- Connects one end of an AA cell, either pole, to a soldered wire 1.15 mm over its insulation, in a toy and in its remote.
- Datum: the cell's axis, where it meets the contact's back plane.
- It drops into two facing plastic slots, 11.6 mm apart over their outer walls and 1.4 mm deep at the foot, 5.5 mm below the axis. They end 7.4 mm above it.
- The cell's end normally lies 2.1 mm in front of the back plane; short cells lie up to about 0.5 mm further off.
- At least 1 N on the shortest cell, for low resistance; 0.4 A in play.
- Cells are changed by children and parents, who push them in from above.
- The wire leaves below the foot.
- 80,000 a year.

A coil spring would need a separate terminal. One stamped strip can be spring, terminal and fastening together, and 80,000 a year pay for the die.

The strip is 0.2 mm spring steel, nickel plated for contact and solder. Its sides fold into wings 1.6 mm deep, which bite 0.2 mm in the slots.

A tongue 5.6 mm wide is cut free and hangs from near the top. It slopes out at 15 degrees for 7.1 mm, so a cell pushed down from above slides over it, and its tip bends back. With a cell in place its crest stands 2.1 mm out; without one, about 1.1 mm further. I estimate 2 N on a normal cell and 1 N on the shortest, to be tested. At 2 N the root sees 2 × 7.2 / 0.037 = 390 MPa, well within spring steel.

The slots beside the tongue end round. A tag 2.6 mm wide with a 1.2 mm hole takes the wire.

The model, in CadQuery:

```python
"""End contact, its tongue drawn as a cell in place holds it. It is formed about 9 degrees steeper, at 24 instead of 15, or it wouldn't press."""

import math

import cadquery as cq

CELL_PITCH = 14.6
LEAF = 0.2
CONTACT_WIDTH, CONTACT_TOP, CONTACT_FOOT, CONTACT_WING, CONTACT_BEND = 11.6, 7.4, -5.5, 1.6, 0.8
TONGUE_ROOT, TONGUE_SPAN, TONGUE_SLOT = 5.4, 5.6, 0.5  # the band above the root springs with the tongue
TONGUE_RISE, TONGUE_FALL, TONGUE_RUN, TONGUE_TIP = 15, 8, 7.1, 1.2  # two slopes in degrees, and their lengths
TONGUE_RELIEF, TONGUE_WINDOW = 0.4, 9.5  # how far the slot runs behind and ahead of a tongue's root
TAG_WIDTH, TAG_LENGTH, TAG_HOLE = 2.6, 3.3, 1.2
TAG_Y = CONTACT_FOOT - TAG_LENGTH + TAG_WIDTH / 2


def bent_strip(plane, start, legs):
    """The section of a strip of leaf that runs from start along x: a flat length, then a bend in degrees, in turn. The last bend is 0."""
    lengths, bends = zip(*legs)
    back = list(zip(lengths[::-1], [-bend for bend in bends[-2::-1]] + [0]))
    section, heading = cq.Workplane(plane).moveTo(start, 0), 0
    for side in (legs, back):  # out along the underside, back along the top
        for length, bend in side:
            section = section.polarLine(length, heading)
            if bend:
                radius = CONTACT_BEND + LEAF if bend > 0 else CONTACT_BEND
                chord = 2 * radius * math.sin(math.radians(abs(bend) / 2))
                along = math.radians(heading + bend / 2)
                section = section.tangentArcPoint((chord * math.cos(along), chord * math.sin(along)), relative=True)
                heading += bend
        section = section.polarLine(LEAF, heading + 90)
        heading += 180
    return section.close()


poles = 1

flat = (CONTACT_WIDTH + (poles - 1) * CELL_PITCH) / 2 - CONTACT_BEND - LEAF
tongues = [(k - (poles - 1) / 2) * CELL_PITCH for k in range(poles)]

half = bent_strip(
    cq.Plane.named("XZ", origin=(0, CONTACT_TOP, 0)),
    0,
    [(flat, -90), (CONTACT_WING - CONTACT_BEND - LEAF, 0)],
).extrude(CONTACT_TOP - CONTACT_FOOT)
leaf = half.mirror("YZ", union=True)

# a window round each tongue, whose slots end round behind the root
windows = (
    cq.Workplane("XY")
    .pushPoints([(x, TONGUE_ROOT - TONGUE_WINDOW / 2) for x in tongues])
    .rect(TONGUE_SPAN + 2 * TONGUE_SLOT, TONGUE_WINDOW)
    .extrude(2 * LEAF, both=True)
)
slots = (
    cq.Workplane("XY")
    .pushPoints([(x + side * (TONGUE_SPAN + TONGUE_SLOT) / 2, TONGUE_ROOT) for x in tongues for side in (1, -1)])
    .slot2D(2 * TONGUE_RELIEF, TONGUE_SLOT, 90)
    .extrude(2 * LEAF, both=True)
)
leaf = leaf.cut(windows).cut(slots)

for x in tongues:
    tongue = bent_strip(
        cq.Plane(origin=(x, 0, 0), xDir=(0, -1, 0), normal=(-1, 0, 0)),
        -TONGUE_ROOT - 0.6,
        [(0.6, TONGUE_RISE), (TONGUE_RUN, -TONGUE_RISE - TONGUE_FALL), (TONGUE_TIP, 0)],
    ).extrude(TONGUE_SPAN / 2, both=True)
    leaf = leaf.union(tongue)

if poles == 1:  # solder tag
    tag = (
        cq.Workplane("XY")
        .moveTo(0, CONTACT_FOOT - TAG_LENGTH / 2)
        .rect(TAG_WIDTH, TAG_LENGTH)
        .moveTo(0, TAG_Y)
        .circle(TAG_HOLE / 2)
        .extrude(LEAF)
    )
    leaf = leaf.union(tag)

result = leaf
```
